Inside a robot's forearm joint, cables and water hoses pass through the middle of a greased gear unit. They need a sleeve that keeps grease away from them.

Measure along the joint's axis from the drive housing's rear face. A lip seal for a 30 mm shaft sits in the housing from 3 to 10 mm. At the far end the forearm's flange has a 29.91 mm bore from 96 to 108 mm, and the sleeve turns with it. Between the two, a gear with a 32 mm bore spins round the sleeve at up to 3,500 rpm. The lines form a bundle 26.5 mm across. The joint turns ±200° at up to 415°/s. The sleeve carries no load apart from its own fit. Coolant may reach the inside. One per arm, 12 arms a year.

The seal fixes the outside at 30 mm and the bundle needs 26.5 mm, so the wall can be 1.5 mm and the bore 27. The spinning gear then clears the sleeve by 1 mm all round.

It is stainless tube, turned to size. A lip runs on it, and rust from coolant would soon wear that lip. Where the lip runs, the tube must also be polished after turning, to Ra 0.2 to 0.8 µm, because a spiral left by the tool would pump grease past the seal. At 415°/s the surface passes the seal at only about 0.1 m/s.

The length is 106 mm. One end runs 1 mm past the seal, so the lip never rides on the edge. The other fills the flange's 12 mm bore and ends flush with it. There it is 0.09 mm tight, so it turns with the forearm without a screw or key that could leak. The flange end has 0.5 mm chamfers, outside and in the bore. That is enough to enter the flange, but wouldn't be for the seal: it would leave the end 29 mm across, and the lip, which is smaller than the shaft until it is stretched, could catch on it and fold. So the seal end has a smooth lead-in at 20° to the axis, 3 mm long and down to 27.8 mm. This leaves 0.4 mm of wall at the tip, too little for a chamfer in the bore, so the bore's edge there is only deburred. The lead-in ends 5 mm from the housing's rear face, and the lip runs at about 7 mm. The model shows the lead-in, and names the polish in a comment.

The model, in CadQuery:

```python
"""Roll tube. Z is the joint's axis, and the drive housing's rear face is z = 146."""

import math
import cadquery as cq

ROLL_MOTOR_FACE = 146
ROLL_TUBE = 30
FOREARM_ROOT = 250

SEAL_END, FLANGE_END = ROLL_MOTOR_FACE + 2, FOREARM_ROOT + 4
LEAD_IN, LEAD_IN_ANGLE = 3, 20  # for the seal's lip: long, and degrees to the axis
EDGE = 0.5  # chamfers at the flange end; the bore's edge at the seal end is only deburred

outer, bore = ROLL_TUBE / 2, (ROLL_TUBE - 3) / 2  # radii
tip = outer - LEAD_IN * math.tan(math.radians(LEAD_IN_ANGLE))

# the lip runs 2 mm past the lead-in, where the tube is polished to Ra 0.2 to 0.8
tube = (
    cq.Workplane("XZ")
    .polyline([(bore, SEAL_END), (tip, SEAL_END), (outer, SEAL_END + LEAD_IN), (outer, FLANGE_END - EDGE),
               (outer - EDGE, FLANGE_END), (bore + EDGE, FLANGE_END), (bore, FLANGE_END - EDGE)])
    .close()
    .revolve(360, (0, 0, 0), (0, 1, 0))
)

result = tube
```
